Between the hip and torso shells of a robot figure there is a 3 mm high gap, and this part closes it and hides small mismatches between the two painted rims. The hip's rim is a full oval, 232 mm front to back and 300 mm across; inside it stands an upright lip of about 219 x 286 mm that the part must pass over from above, and in the rim, centred about 4 mm in from its edge, opens the bore of a loose 4 mm hinge pin, which the part has to keep in. It carries no load, is seen from all sides and wiped clean, and three are needed a year.

The gap is even and the part flat, so a ring cut from 3 mm sheet fills it exactly. White ABS is coloured right through. It needs no paint and takes cleaning. A router follows the oval without tooling and leaves a clean white edge, which is the face that shows. A laser would melt and brown that edge, and the fumes of burnt ABS are poisonous, with hydrogen cyanide among them.

The outside stands 1 mm proud of the hip's rim. Two printed and faired shells never match perfectly, and a flush ring would show every step, while a small bead gives the eye a clean line to follow.

The inside clears the lip by about 0.6 mm, so the ring drops over it and is centred by it without fasteners. That leaves a ring about 7 mm wide, enough to lie across the mouth of the pin's bore: the hinge pin can't rise until the torso and the ring come off. Both outlines are drawn as chains of arcs, which the router follows smoothly.

The model, in CadQuery:

```python
"""Waist trim."""

import math
import cadquery as cq

WAIST_Z = 793
TRIM_T = 3
WALL = 3
HIP_ROWS = [(670, -128, 125, -160, 160, 2.3), (700, -128, 130, -165, 165, 2.3), (740, -123, 131, -163, 163, 2.3), (793, -110, 122, -150, 150, 2.3)]
TORSO_ROWS = [(796, -109, 121, -149, 149, 2.3), (845, -97, 110, -132, 132, 2.35), (900, -85, 99, -113, 113, 2.4), (950, -79, 93, -103, 103, 2.4),
              (1000, -78, 93, -102, 102, 2.4), (1050, -79, 97, -111, 111, 2.5), (1088, -80, 101, -122, 122, 2.6), (1130, -81, 104, -134, 134, 2.7),
              (1170, -81, 104, -142, 142, 2.8), (1205, -76, 101, -146, 146, 2.8), (1235, -65, 95, -144, 144, 2.7), (1255, -52, 88, -134, 134, 2.6),
              (1268, -42, 82, -112, 112, 2.4), (1276, -36, 79, -82, 82, 2.2), (1282, -32, 76, -54, 54, 2)]
LIP_H = 8
TRIM_PROUD = 1


def faired(rows):
    """A smooth curve through a table's rows. Gives the row at a share (0 to 1) of its length."""
    run = [0]
    for a, b in zip(rows, rows[1:]):
        run.append(run[-1] + math.dist(a, b))
    steps = [b - a for a, b in zip(run, run[1:])]
    bends = []
    for column in zip(*rows):
        upper, bend = [0], [0]
        for k in range(1, len(rows) - 1):
            pivot = 2 * (steps[k - 1] + steps[k]) - steps[k - 1] * upper[-1]
            kink = (column[k + 1] - column[k]) / steps[k] - (column[k] - column[k - 1]) / steps[k - 1]
            upper.append(steps[k] / pivot)
            bend.append((6 * kink - steps[k - 1] * bend[-1]) / pivot)
        bend.append(0)
        for k in range(len(rows) - 2, 0, -1):
            bend[k] -= upper[k] * bend[k + 1]
        bends.append(bend)

    def row(share):
        k = min(max(sum(r <= share * run[-1] for r in run) - 1, 0), len(steps) - 1)
        b = (share * run[-1] - run[k]) / steps[k]
        a = 1 - b
        return [a * p + b * q + ((a ** 3 - a) * m[k] + (b ** 3 - b) * m[k + 1]) * steps[k] ** 2 / 6 for p, q, m in zip(rows[k], rows[k + 1], zip(*zip(*bends)))]
    return row


def crossing(inside, near, far):
    """Where, between near and far, the test stops being true."""
    for _ in range(26):
        middle = (near + far) / 2
        near, far = (middle, far) if inside(middle) else (near, middle)
    return near


def by_height(rows):
    """The same curve, asked by z."""
    row = faired(rows)
    return lambda z: row(crossing(lambda share: row(share)[0] < z, -0.02, 1.02))[1:]


hip_at, torso_at = map(by_height, (HIP_ROWS, TORSO_ROWS))


def polar(radius, degrees):
    return radius * math.cos(math.radians(degrees)), radius * math.sin(math.radians(degrees))


def oval_radius(a, b, fullness, degrees):
    c, s = polar(1, degrees)
    return (abs(c / a) ** fullness + abs(s / b) ** fullness) ** (-1 / fullness)


def oval(x0, x1, y0, y1, fullness, count=36):
    """Points round an oval, from its back anticlockwise."""
    spots = [polar(oval_radius(1, 1, fullness, 360 * k / count), 360 * k / count) for k in range(count)]
    return [((x0 + x1 + u * (x1 - x0)) / 2, (y0 + y1 + v * (y1 - y0)) / 2) for u, v in spots]


def inset(outline, z, wall):
    """An outline moved in by a wall that is measured square to the sloping skin."""
    ring, above, out = outline(z), outline(z + 0.5), []
    for k, (x, y) in enumerate(ring):
        (x0, y0), (x1, y1) = ring[k - 1], ring[(k + 1) % len(ring)]
        nx, ny, _ = cq.Vector(y0 - y1, x1 - x0, 0).normalized().toTuple()
        slope = 2 * ((above[k][0] - x) * nx + (above[k][1] - y) * ny)
        out.append((x + nx * wall * math.hypot(1, slope), y + ny * wall * math.hypot(1, slope)))
    return out


def hip_outline(z):
    return oval(*hip_at(z))


def waist_outline(z):
    return oval(*torso_at(z))


def arcs_through(points):
    """A closed outline of arcs, each through three points."""
    outline = cq.Workplane("XY").moveTo(*points[0])
    for k in range(0, len(points), 2):
        outline = outline.threePointArc(points[k + 1], points[(k + 2) % len(points)])
    return outline.close()


trim = arcs_through(inset(hip_outline, WAIST_Z, -TRIM_PROUD)).extrude(TRIM_T)
trim = trim.cut(arcs_through(inset(waist_outline, WAIST_Z + LIP_H + 2, WALL)).extrude(TRIM_T))

result = trim
```
